In the middle of a robot's turning tower, a small plate nest has to stand still. This post carries it up from the fixed base, through a slip ring.

- Below: a round pocket in the base, 20 mm in diameter and 2 mm deep. Its floor is 6 mm above the bench and 6 mm thick.
- Above: the nest's stem, 19.95 mm in diameter, whose end face is 31 mm above the bench.
- Around: the slip ring's sleeve, bore 20 mm, from 9 to 39.5 mm above the bench. A set screw locks it to the post.
- Order: post and slip ring go on first, then the tower comes down over them, and the nest follows last. By then only the underside of the base can be reached. Floor and stem may be drilled or tapped to suit.
- Load: a 200 g plate set down on the nest's edge, 73 mm off the axis.
- 200 a year.

The nest goes on last and can only be fastened from below, so its screws must run right through the post. I use a plain cylinder of 6061-T6, turned and parted from bar, 19.95 mm in diameter and 25 mm long. It slides into both the pocket and the sleeve. The sleeve also reaches over the joint at 31 mm and so lines the stem up with the post.

Four holes lie on a radius of 6 mm. Two are tapped M3 from below and hold the post to the base. The other two, square to them, are 3.4 mm through holes for long M3 screws into the stem. Their 5.5 mm heads reach out to 8.75 mm, so they bear fully on the post's end face, and the post stays in place when the nest comes off.

The load is small: 2 N x 0.073 m = 0.15 N m. Aluminium is ample.

CAD program (OpenSCAD, mm):

```openscad
// Post.

$fn = 96;

POST_D = 20;
POST_Z = 6;
STEM_Z = 31;
SCREW_D = 3;
THREAD_PITCH = 0.5;
CLEARANCE = 3.4;
SCREW_R = 6;
POST_SCREW_L = 10;
POST_SCREW_GRIP = 2.5;
eps = 0.01;

module disc(d, z0, z1) {
    translate([0, 0, z0])
        cylinder(d = d, h = z1 - z0);
}

// Threaded hole going up from z = 0, with the narrower tap drill beyond the thread
module tap(d, length, grip, pitch) {
    depth = length - grip + 2 * pitch;
    disc(d, -eps, depth);
    disc(d - pitch, -eps, depth + 3 * pitch);
}

difference() {
    disc(POST_D - 0.05, POST_Z, STEM_Z);

    // Post screws
    for (x = [-SCREW_R, SCREW_R])
        translate([x, 0, POST_Z])
            tap(SCREW_D, POST_SCREW_L, POST_SCREW_GRIP, THREAD_PITCH);

    // Nest screws
    for (y = [-SCREW_R, SCREW_R])
        translate([0, y, 0])
            disc(CLEARANCE, POST_Z - eps, STEM_Z + eps);
}
```
